Fan modules drop into a server from above, between upright guides on a steel wall. In mm: x from the guide's centreline, y forward from the wall's face, z above the chassis underside.

- The wall is 1 thick and may be pierced. No loose fasteners.
- Modules 84.6 wide stand at 92.5 pitch. Their side flanges, 2 thick, fill y 1.8 to 3.8, z 14 to 78, and end 1.3 from the centreline.
- The left module's latch barb (y 7.5 to 13.5, top at z 77.7) reaches within 2.35 of the centreline and must be caught. Someone may tug it with 30 N.
- A bought socket, 6.4 x 12.6 and 20 high, stands at y 20.3 with its top at z 40. Its lowest 8 mm straddle a 2 mm plate and snap into a window 3 high at its foot. The left module's plug comes down on it from above, across the centreline, so y 14.8 to 25.8 must stay open over the socket.
- Fan leads pass below z 12.
- Flame-retardant, warm air.
- 10,000 a year.

Groove, latch lug, socket seat and fastening all fit in one moulding of PC-ABS V0. Everything is drawn sideways, so two plain mould halves part in the middle of a 2 mm blade, with no slides.

A foot and a rail form a 2.6 mm groove for the 2 mm flanges: 0.3 mm of play on each face. It flares at the top so that a module finds its way in. A lug over the rail catches the barb with 1.15 mm of overlap.

Low down, the blade reaches forward and has the window for the socket's clip. A front post, 7 mm wide, fills most of the 7.9 mm gap between modules, so that little air runs back there.

Two hooks go through slots in the wall and slide 9 mm down behind it. Small barbs then snap into holes and stop the guide from rising. A 30 N tug on two barbs of 0.4 x 2 mm is 19 MPa. The guide starts at z 13, above the fan leads.

The model, in FreeCAD:

```python
"""Fan guide."""

import math
import FreeCAD as App
import Part
from FreeCAD import Vector

DRAFT = 0.6
HOOK_Z = (24, 62)
HOOK_DROP = 9
GUIDE_HALF = 3.5
GUIDE_DEPTH = 28.1
LUG_Z = 78
PLUG_Y = 20.3
PLUG_Z = 40


def outline(points, x):
    return Part.makePolygon([Vector(x, y, z) for y, z in points + points[:1]])


def drafted(*points):
    """A (y, z) outline that runs from the middle to both sides and narrows by the draft."""
    middle = outline(points, 0)
    inset = GUIDE_HALF * math.tan(math.radians(DRAFT))
    side = middle.makeOffset2D(-inset, join=2).Wires[0].translated(Vector(GUIDE_HALF, 0, 0))
    half = Part.makeLoft([middle, side], True)
    return half.fuse(half.mirror(Vector(0, 0, 0), Vector(1, 0, 0)))


def plate(*points):
    return Part.Face(outline(points, -1)).extrude(Vector(2, 0, 0))


low, top, post = 13, LUG_Z + 2.5, GUIDE_DEPTH - 1.5

# foot, rail and lug, with the flared groove for the modules' flanges between them, and the front post
foot = drafted((0, low), (1.5, low), (1.5, top - 2.5), (0.7, top), (0, top))
rail = drafted((4.1, low), (5.6, low), (5.6, LUG_Z), (14, LUG_Z), (14, top), (5.8, top), (4.1, LUG_Z))
front = drafted((post, low), (GUIDE_DEPTH, low), (GUIDE_DEPTH, LUG_Z - 3), (post, LUG_Z - 3))

guide = plate(
    (1, low + 0.2), (post + 1, low + 0.2), (post + 1, PLUG_Z - 12),
    (13.8, PLUG_Z - 12), (13.8, top - 0.2), (1, top - 0.2),
).fuse(foot).fuse(rail).fuse(front)

for z in HOOK_Z:  # barbed hooks
    tip = z - HOOK_DROP
    guide = guide.fuse(plate(
        (1, z), (1, z + 3), (-2.6, z + 3), (-2.6, tip), (-1.5, tip),
        (-0.6, tip + 1.5), (-0.6, tip + 2), (-1.05, tip + 2), (-1.05, z),
    ))

# window for the socket's barbs
window = Part.makeBox(2, 6.2, 3, Vector(-1, PLUG_Y - 3.1, PLUG_Z - 20))

result = guide.cut(window).removeSplitter()
Part.show(result)
```
